Please design the needle that shuts and meters paint in an automatic spray gun. All distances run back from the line where it closes, 0.8 mm in diameter.

- Nozzle: the 0.8 mm orifice extends 1.6 mm ahead of the line. Behind it a 90° seat opens to a 3.1 mm bore, which becomes 3.8 mm at 16.4 and ends at 30.7.
- Seals and guide: a wiper, two O-rings and a 3.00 mm bush, between 33.9 and 52.9. They suit a shank of 2.96 mm. Behind the bush is a 7 mm recess.
- Piston: front face at 55.9 when shut, with an M3 x 0.5 hole threaded 6.5 deep.

The stroke is 2.25 mm, a million times a year. A spring closes it with 37 N, and an overtightened knob can add 300 N. Paint is solvent-borne and may carry hard pigment. 1,200 a year.

Pigment, sliding seals and a 300 N push call for a hard needle: stainless 420, turned, hardened right through and ground.

The 90° cone matches the seat and bears out to 1.6 mm diameter. On its 1.5 mm² the knob makes 200 MPa, the spring 25. Ahead of it a point tapers from 0.75 to 0.6 mm. It meters paint as it withdraws and, when shut, fills the orifice and stands 0.1 mm through it.

The stem is 2 mm, leaving 0.55 mm all round for paint in the 3.1 mm bore. Its neck, 1.6 mm at the seat, carries 337/2.01 = 168 MPa. Even if the whole 33.9 mm up to the wiper were 2 mm thick and pinned at both ends, it would buckle only at about 1,350 N. Between 18.5 and 20 mm it thickens to the 2.96 mm shank.

A 4 mm hexagon, 2 mm long, takes a spanner and gives the piston a shoulder to push on, 1 mm clear of the bush.

CAD program (OpenSCAD, mm):

```openscad
// Needle.

$fn = 96;

TIP_X = -19;
PISTON_X = 38.5;
ORIFICE_D = 0.8;
ORIFICE_L = 1.6;
NEEDLE_X = TIP_X + ORIFICE_L;
// its point meters the paint and, shut, stands just through the orifice
POINT_L = ORIFICE_L + 0.1;
POINT_D = 0.6;
POINT_ROOT_D = 0.75;
SEAT_D = 1.6;  // its cone lies on the seat out to here: 200 MPa under the closed knob
GUIDE_D = 3;
STEP_D = 2;
STEP_X = 18.5;
SHANK_D = GUIDE_D - 0.04;
NEEDLE_AF = 4;
NEEDLE_HEX_D = 4.6;
STUB_X = PISTON_X - NEEDLE_X;
NEEDLE_HEX_X = STUB_X - 2;
NEEDLE_RELIEF_W = 1.3;
NEEDLE_RELIEF_D = 2.3;
NEEDLE_THREAD_D = 3;
NEEDLE_THREAD_START = STUB_X + NEEDLE_RELIEF_W;
NEEDLE_THREAD_END = STUB_X + 5.7;
NEEDLE_CHAMFER = 0.4;
eps = 0.01;

NEEDLE_FRONT = [
    [-POINT_L, POINT_D],
    for (d = [POINT_ROOT_D, SEAT_D]) [(d - ORIFICE_D) / 2, d],
    [3, STEP_D],
    [STEP_X, STEP_D],
    [STEP_X + 1.5, SHANK_D],
    [NEEDLE_HEX_X, SHANK_D]
];
NEEDLE = concat(NEEDLE_FRONT, [
    [NEEDLE_HEX_X, NEEDLE_HEX_D],
    [STUB_X, NEEDLE_HEX_D],
    [STUB_X, NEEDLE_RELIEF_D],
    [NEEDLE_THREAD_START, NEEDLE_RELIEF_D],
    [NEEDLE_THREAD_START, NEEDLE_THREAD_D],
    [NEEDLE_THREAD_END - NEEDLE_CHAMFER, NEEDLE_THREAD_D],
    [NEEDLE_THREAD_END, NEEDLE_THREAD_D - 2 * NEEDLE_CHAMFER]
]);

// Revolves an outline of [x, diameter] about the x axis.
module turned(outline) {
    points = [
        [0, outline[0][0]],
        for (p = outline) [p[1] / 2, p[0]],
        [0, outline[len(outline) - 1][0]]
    ];
    rotate([0, 90, 0])
        rotate_extrude()
            polygon(points);
}

// The waste around a hexagon milled on a turned step.
module flats(start, end, across) {
    translate([start - eps, 0, 0])
        rotate([0, 90, 0])
            linear_extrude(end - start + 2 * eps)
                difference() {
                    circle(r = across);
                    rotate(30)
                        circle(d = across / cos(30), $fn = 6);
                }
}

module needle() {
    difference() {
        turned(NEEDLE);
        flats(NEEDLE_HEX_X, STUB_X, NEEDLE_AF);
    }
}

needle();
```
